In a robot finger built from servos, this part holds a servo by its tail and joins it to the link before. Datum: the servo's output axis, x toward the tail, mm.
- Servo tail: two flanges, 29.3 over their outer faces and 22.5 between them, ending at x = 38.6. The body between them ends at 32.6. Raised faces begin below x = 31.8.
- Flange holes with M2.5 nuts: x = 35.8, y = ±8.5, both sides.
- Link before, square to x: either a 22 mm disc with a 7.8 mm pilot and eight M2 threads on a 16 mm circle, or a flat web with four of those threads, at 45° to the servo's axis. Screw heads: 3.8 wide, 2 high, on the servo's side.
- The joining face lies no more than 45 from the axis.
- Load: 50 N sideways, 192 mm beyond the joining face.
- 180 a year, no dies.

One U of 2 mm 5052-H32 suits both kinds of neighbour: its web has an 8 mm pilot hole and all eight screw holes. This alloy takes the 2 mm inside bend.

The web's outer face is 42 mm from the axis. That puts its inside 1.4 mm behind the flanges, and the 2 mm screw heads dip into the gap between them. The legs end at 32.2 mm, just short of the raised faces. The web is 24 mm wide, which leaves 3.5 mm beside the flange holes' centres.

Legs this short don't spring, so a bending error would either jam the servo or leave it loose. I bend them to 29 mm inside and mill the fork to 29.45, with a small lead-in at the mouth. The flange holes end less than 1 mm from the bend and would be pulled out of round, so they are drilled afterwards.

Under the shove I estimate about 160 MPa in the web against 193 at yield, to be tested.

CAD program (FreeCAD, mm):

```python
"""Side bracket. Grips the tail of a servo; drawn in that servo's frame."""

from math import cos, radians, sin
import FreeCAD as App
import Part
from FreeCAD import Vector

FLANGE_SPAN = 29.3
TAIL_HOLES = [(35.8, y) for y in (-8.5, 8.5)]
DISC_PCD, DISC_HOLES = 16, 8  # the servo's standard horn face, 8 x M2
PILOT_HOLE = 8
SHEET, BEND_R = 2, 2
SIDE_W, SIDE_WEB, SIDE_LIP, LIP_R = 24, 42, 32.2, 3  # SIDE_WEB: servo axis to the outside of the web
BENT_SPAN, FORK_PLAY, FORK_END, FORK_R, FORK_LEAD = 29, 0.15, 38.8, 0.5, 0.4  # short legs don't spring: bent narrow, milled to size
FORK = FLANGE_SPAN + FORK_PLAY
CLEAR_M2 = 2.4
CLEAR_M25 = 2.7
DISC_ANGLES = [k * 360 / DISC_HOLES for k in range(DISC_HOLES)]


def polar(r, angle):
    return r * cos(radians(angle)), r * sin(radians(angle))


def on_disc(angles):
    return [polar(DISC_PCD / 2, a) for a in angles]


def rounded_block(end, span, radius):
    """A block from the lip to x = end, as wide as the bracket, its two far corners rounded."""
    block = Part.makeBox(end - SIDE_LIP, SIDE_W, span, Vector(SIDE_LIP, -SIDE_W / 2, -span / 2))
    corners = [e for e in block.Edges
               if abs(e.CenterOfMass.x - end) < 1e-4 and abs(e.CenterOfMass.y) < 1e-4]
    return block.makeFillet(radius, corners)


# bent U
outside = rounded_block(SIDE_WEB, BENT_SPAN + 2 * SHEET, BEND_R + SHEET)
inside = rounded_block(SIDE_WEB - SHEET, BENT_SPAN, BEND_R)
bracket = outside.cut(inside)
lip_corners = [e for e in bracket.Edges
               if abs(e.CenterOfMass.x - SIDE_LIP) < 1e-4
               and abs(abs(e.CenterOfMass.y) - SIDE_W / 2) < 1e-4]
bracket = bracket.makeFillet(LIP_R, lip_corners)

# fork
bracket = bracket.cut(rounded_block(FORK_END, FORK, FORK_R))
for z in (FORK / 2, -FORK / 2):
    y = -SIDE_W / 2
    lead_in = Part.Face(Part.makePolygon([
        Vector(SIDE_LIP + FORK_LEAD, y, z),
        Vector(SIDE_LIP, y, z + FORK_LEAD),
        Vector(SIDE_LIP - FORK_LEAD, y, z),
        Vector(SIDE_LIP, y, z - FORK_LEAD),
        Vector(SIDE_LIP + FORK_LEAD, y, z),
    ]))
    bracket = bracket.cut(lead_in.extrude(Vector(0, SIDE_W, 0)))

# holes
for x, y in TAIL_HOLES:
    bracket = bracket.cut(Part.makeCylinder(
        CLEAR_M25 / 2, BENT_SPAN + 2 * SHEET, Vector(x, y, -BENT_SPAN / 2 - SHEET)))
web_inside = SIDE_WEB - SHEET
bracket = bracket.cut(Part.makeCylinder(
    PILOT_HOLE / 2, SHEET, Vector(web_inside, 0, 0), Vector(1, 0, 0)))
for y, z in on_disc(DISC_ANGLES):
    bracket = bracket.cut(Part.makeCylinder(
        CLEAR_M2 / 2, SHEET, Vector(web_inside, y, z), Vector(1, 0, 0)))

result = bracket.removeSplitter()
Part.show(result)
```
